In each arm of a small drone, one piece must hold a motor and a rotor shaft parallel, 9.5 mm apart; their small gears tolerate about 0.1 mm of extra distance. It rests on the arm's floor, and heights count from there, on the rotor's axis. The shaft runs in two bronze bushes, 5 mm across and 2.5 mm long, with outer faces at +4.5 and -6.5 mm. The motor is 8.5 mm across and 20 mm long, with its front face at +4 mm. It arrives from below, with a 3.5 mm pinion already on its shaft. The gear wheel turns above +5.9 mm. An opening in the floor leaves a radius of 6.6 mm round the motor's axis and 3.6 mm round the rotor's. Screws of 1.4 mm pass 17.6 mm inboard, beyond the motor, and 5.25 mm outboard. The gears push with 0.9 N and the rotor lifts with 0.55 N. Motor heat and damp air act on it; 400,000 are needed a year.

The forces are small, so the distance between the axes rules the design. Plain nylon would swell in damp air. I take PA6 with 30 % glass. One mould half carries the pins for the motor's seat and the lower bush; the upper bush's pin is in the other half, so the two halves must line up closely.

A 1 mm plate lies on the floor and takes the two screws. The tower, 7 mm across, leaves about 1 mm of wall round the bushes, which press in from both ends with 0.05 mm of interference. A web joins it to the motor's seat.

The seat grips the upper 10.5 mm of the can and leaves the rest bare to cool. Its bore has draft, so four straight crush ribs, 0.7 mm wide, do the gripping, each with 0.05 mm of bite. The lip on top stops the motor, and its 4.4 mm hole lets the pinion through.

CAD program (build123d, mm):

```python
"""Drive carrier. The rotor's axis is the z axis, +x points outboard, and the arm's floor lies at z = 26."""

import math
from build123d import *

WALL = 1.0
DRAFT = 0.6
FOOT_SEAT_Z = 25
CENTRES = 9.5
MOTOR_X = -CENTRES
MOTOR_D = 8.5
MOTOR_Z = 30
MOTOR_SEAT_L = 10.5
CRUSH_RIBS = 4
CRUSH_RIB = 0.7
BUSH_D = 5
BUSH_L = 2.5
TOWER_D = 7
TOWER_Z = (19.5, 30.5)
PRESS = 0.05  # interference of the bushes, on the diameter; the crush ribs have twice that
PLATE_Z, PLATE_T = FOOT_SEAT_Z + WALL, 1
FOOT_SCREWS = (-17.6, 5.25)
PLATE = ((FOOT_SCREWS[0], 2.8), (1, 6.3))
FOOT_SCREW = (1.4, 4)
UP = (Align.CENTER, Align.CENTER, Align.MIN)


def tan(degrees):
    return math.tan(math.radians(degrees))


def pin(d, z0, z1, draft=0.0, mode=Mode.ADD):
    """A round feature of diameter d at z0, which narrows by the draft toward z1."""
    radii = (d / 2, d / 2 - abs(z1 - z0) * tan(draft))[:: 1 if z1 > z0 else -1]
    with Locations((0, 0, min(z0, z1))):
        Cone(*radii, abs(z1 - z0), align=UP, mode=mode) if draft else Cylinder(d / 2, abs(z1 - z0), align=UP, mode=mode)


def bore(d, z0, z1, draft=0.0):
    pin(d, z0, z1, draft, Mode.SUBTRACT)


def block(x, y, z, draft=0.0, mode=Mode.ADD):
    """A block between two x, two y and two z, which narrows by the draft from the first z to the second."""
    lean = abs(z[1] - z[0]) * tan(draft)
    ends = [Wire.make_polygon([(x[0] + d, y[0] + d, h), (x[1] - d, y[0] + d, h), (x[1] - d, y[1] - d, h), (x[0] + d, y[1] - d, h)]) for d, h in ((0, z[0]), (lean, z[1]))]
    add(Solid.make_loft(ends, ruled=True) if draft else Solid.extrude(Face(ends[0]), (0, 0, z[1] - z[0])), mode=mode)


def around(middle, size):
    return middle - size / 2, middle + size / 2


def egg(first, second, grow=0.0):
    """Two circles (x, radius) on the x axis, with their tangents."""
    (x0, r0), (x1, r1) = (first[0], first[1] + grow), (second[0], second[1] + grow)
    c = (r0 - r1) / (x1 - x0)
    s = math.sqrt(1 - c * c)
    a, b, e, f = (x0 + r0 * c, r0 * s), (x0 + r0 * c, -r0 * s), (x1 + r1 * c, -r1 * s), (x1 + r1 * c, r1 * s)
    return Face(Wire([Edge.make_three_point_arc(a, (x0 - r0, 0), b), Edge.make_line(b, e), Edge.make_three_point_arc(e, (x1 + r1, 0), f), Edge.make_line(f, a)]))


(low, high), middle = TOWER_Z, PLATE_Z + PLATE_T / 2
with BuildPart() as carrier:
    extrude(Pos(0, 0, PLATE_Z) * egg(*PLATE), PLATE_T, dir=(0, 0, 1))
    for z in (low, high):
        pin(TOWER_D, middle, z, DRAFT)
        block((MOTOR_X, 0), around(0, 3.2), (middle, z), DRAFT)
    with Locations((MOTOR_X, 0)):
        for z in (MOTOR_Z - MOTOR_SEAT_L, MOTOR_Z + 0.9):
            pin(MOTOR_D + 2 * WALL, middle, z, DRAFT)
        bore(MOTOR_D + 0.2, MOTOR_Z, MOTOR_Z - MOTOR_SEAT_L, -DRAFT)
        with PolarLocations(0, CRUSH_RIBS, 45):  # straight ribs in the drafted seat grip the motor
            block((MOTOR_D / 2 - PRESS, MOTOR_D / 2 + 0.5), around(0, CRUSH_RIB), (MOTOR_Z - MOTOR_SEAT_L, MOTOR_Z))
        bore(MOTOR_D + 0.5, MOTOR_Z - MOTOR_SEAT_L, MOTOR_Z - MOTOR_SEAT_L + 1, 20)
        bore(4.4, MOTOR_Z, MOTOR_Z + 1)
    bore(BUSH_D - 1.2, low, high, DRAFT)
    for z, way in ((low, 1), (high, -1)):
        bore(BUSH_D - PRESS, z, z + way * BUSH_L)
        bore(BUSH_D + 0.4, z, z + way * 0.3, 45)
    with Locations(*[(x, 0) for x in FOOT_SCREWS]):
        bore(FOOT_SCREW[0] + 0.2, PLATE_Z, PLATE_Z + PLATE_T)

result = carrier.part
```
